At a robot's wrist one part holds the bearing that carries the hand and the servo that turns it, and ties both to the forearm.

Datum: wrist axis, z up toward the elbow, z = 0 where the bearing goes in.

- Crossed roller bearing 25 x 41 x 8; its split outer ring is 7.9 to 8.0 mm wide. A flat ring below, with six M2.5 screws on a 47.5 mm circle, must always clamp it.
- Servo: face at z 10.16, 28 mm wide, M2.5 threads at x ±10, y 22 and 30.
- Forearm channel: legs 34.2 mm apart inside, 4.5 mm holes at x −24, z 17.2 and 30.2.
- Loads: 25 N at the fingertips, 150 mm below z = 0, in any direction; 4.1 N m of servo torque.
- Every gram counts, as the arm's servos are near their limit.
- 100 a year.

Bearing and servo must share one axis, so I mill the seat and the servo's holes in one set-up, from aluminium bar. The 2.9 mm holes still leave the servo's M2.5 screws 0.2 mm of play each way, so they are tightened only once the hub that turns in the bearing has centred the servo's horn.

The seat is 7.88 mm deep, held within a band of 0.02 mm. Even a 7.9 mm ring then stands proud, and the clamp ring meets the bearing before it meets the housing. Of the 10.16 mm plate, 2.28 mm remains as the seat's floor, opened to 36 mm so that it touches only the outer ring. The servo's screws sink 3 mm into counterbores beside the seat.

A tenon rises 26 mm between the channel's legs. It is 34.1 mm wide, 0.1 mm less than their gap, and tapped M4 from both sides. At 9 mm thickness it clears the servo by 5.5 mm. The fingertip load bends its root with 25 × 160 = 4,000 N mm; over 460 mm³ that is 9 MPa.

The outline follows the bearing and the servo's tail closely, to save weight.

The part in build123d (millimetres):

```python
"""Wrist housing. The mouth of the bearing's seat lies on z = 0."""

import math
from build123d import *

FOREARM = 173
THIN = 1.9
LINK_T = 9.53
PITCH_OF = {2.5: 0.45, 3: 0.5, 4: 0.7, 5: 0.8, 6: 1, 8: 1.25}
CORE = {2.5: 2.05, 3: 2.5, 4: 3.3, 5: 4.2, 6: 5, 8: 6.8}
CLEAR = {2.5: 2.9, 3: 3.4, 4: 4.5, 5: 5.5, 6: 6.6, 8: 9}
LEAD_IN = 0.5
FAR = 600
BEARINGS = {"6002": (15, 32, 9, 20.4), "6804": (20, 32, 7, 23.8), "F6802": (15, 24, 5, 17.9), "RB2508": (25, 41, 8, 32.2)}  # bore, outside, width, inner ring
SMALL_SERVO = (28, 46, 29)
SMALL_TAIL = 34
SMALL_FACE_HOLES = [(x, y) for x in (-10, 10) for y in (22, 30)]
LINK_SINK = 3
RING_T = 2.28
RING_BORE = 36
RING_CIRCLE = 47.5
RING_NIP = 0.12
RACE_TOP = LINK_T + RING_NIP
RACE_LOW, SERVO_FACE = RACE_TOP - BEARINGS["RB2508"][2], RACE_TOP + RING_T
HUB_NECK = SMALL_SERVO[0] / 2 + 0.5
COLLAR_RECESS = 1.5
WRIST_HUB_Z = -FOREARM - COLLAR_RECESS + HUB_NECK
WRIST_SERVO_Z, CUFF_FACE = WRIST_HUB_Z + SERVO_FACE, WRIST_HUB_Z + RACE_LOW + RING_NIP
CHANNEL_W = 38
WRIST_HOUSING_R = 27
TENON, TENON_R, TENON_X, TENON_SCREWS = (9, CHANNEL_W - 2 * THIN - 0.1, 26), 2, -24, (7, 20)
ON_BASE = (Align.CENTER, Align.CENTER, Align.MIN)
CENTRE = ((0, 0),)
CUT = Mode.SUBTRACT


def ring_of(diameter, count, start=0):
    return [(diameter / 2 * math.cos(a), diameter / 2 * math.sin(a)) for a in (math.radians(start + 360 * k / count) for k in range(count))]


def boss(d, low, high, at=CENTRE, on=Plane.XY, mode=Mode.ADD):
    """Cylinders at points of a plane, from low to high along its normal."""
    with Locations(on.offset(low)), Locations(*at):
        Cylinder(d / 2, high - low, align=ON_BASE, mode=mode)


def hole(d, low=-FAR, high=FAR, at=CENTRE, on=Plane.XY):
    boss(d, low, high, at, on, CUT)


def tapped(size, depth, at, on):
    """Blind threads below a face, drilled three pitches deeper."""
    hole(size, -depth, 0, at, on)
    hole(CORE[size], -depth - 3 * PITCH_OF[size], 0, at, on)


def pad(size, radius, low, high, at=CENTRE, on=Plane.XY, mode=Mode.ADD):
    """Rounded rectangles, extruded from low to high."""
    with BuildSketch(on.offset(low)) as shape, Locations(*at):
        RectangleRounded(size[0], size[1], radius)
    extrude(shape.sketch, high - low, dir=on.z_dir, mode=mode)


def outline(points, on=Plane.XY):
    """A closed sketch through (x, y) or (x, y, corner radius)."""
    clockwise = sum(a[0] * b[1] - a[1] * b[0] for a, b in zip(points, [*points[1:], points[0]])) < 0
    with BuildSketch(on) as shape:
        Polygon(*[p[:2] for p in (points[::-1] if clockwise else points)], align=None)
        for x, y, radius in (p for p in points if len(p) > 2 and p[2]):
            fillet(shape.vertices().sort_by_distance((x, y, 0))[0], radius)
    return shape.sketch


def prism(points, low, high, on=Plane.XY, mode=Mode.ADD):
    extrude(outline(points, on.offset(low)), high - low, dir=on.z_dir, mode=mode)


def turned(profile, mode=Mode.ADD):
    """A profile of (radius, z), revolved about z."""
    revolve(outline(profile, Plane.XZ), Axis.Z, mode=mode)


WRIST_RING_HOLES = ring_of(RING_CIRCLE, 6, 30)


def wrist_housing_plan(play=0.0):
    """Corners of the wrist housing, with the tenon toward -x and the servo's tail toward +y."""
    r, back, side, tail = (size + play for size in (WRIST_HOUSING_R, TENON[0] / 2 - TENON_X, TENON[1] / 2, SMALL_TAIL + 1))
    return [(-back, -side, 2), (-12, -r, 12), (r, -r, r - 1), (r, 15 + play, 20), (13 + play, tail, 6), (-13 - play, tail, 6), (-back, side, 2)]


def bearing_seat(bearing, mouth, depth, through):
    """An H7 seat with a lead-in, from the face at mouth down to a shoulder."""
    r, way = BEARINGS[bearing][1] / 2, math.copysign(1, depth)
    turned([(0, mouth), (r + LEAD_IN, mouth), (r, mouth - way * LEAD_IN), (r, mouth - depth), (0, mouth - depth)], CUT)
    hole(through)


UNDERSIDE = Plane((0, 0, 0), (1, 0, 0), (0, 0, -1))
WRIST_HOUSING_T, WRIST_SEAT = WRIST_SERVO_Z - CUFF_FACE, BEARINGS["RB2508"][2] - RING_NIP

with BuildPart() as housing:
    prism(wrist_housing_plan(), 0, WRIST_HOUSING_T)
    pad(TENON, TENON_R, WRIST_HOUSING_T, WRIST_HOUSING_T + TENON[2], [(TENON_X, 0)])
    bearing_seat("RB2508", 0, -WRIST_SEAT, RING_BORE)
    tapped(2.5, 6.5, WRIST_RING_HOLES, UNDERSIDE)
    hole(CLEAR[2.5], at=SMALL_FACE_HOLES)
    hole(5, 0, LINK_SINK, SMALL_FACE_HOLES)
    for way in (-1, 1):
        cheek_face = Plane((TENON_X, way * TENON[1] / 2, WRIST_HOUSING_T), (0, 0, 1), (0, way, 0))
        tapped(4, 10, [(z, 0) for z in TENON_SCREWS], cheek_face)

result = housing.part
```
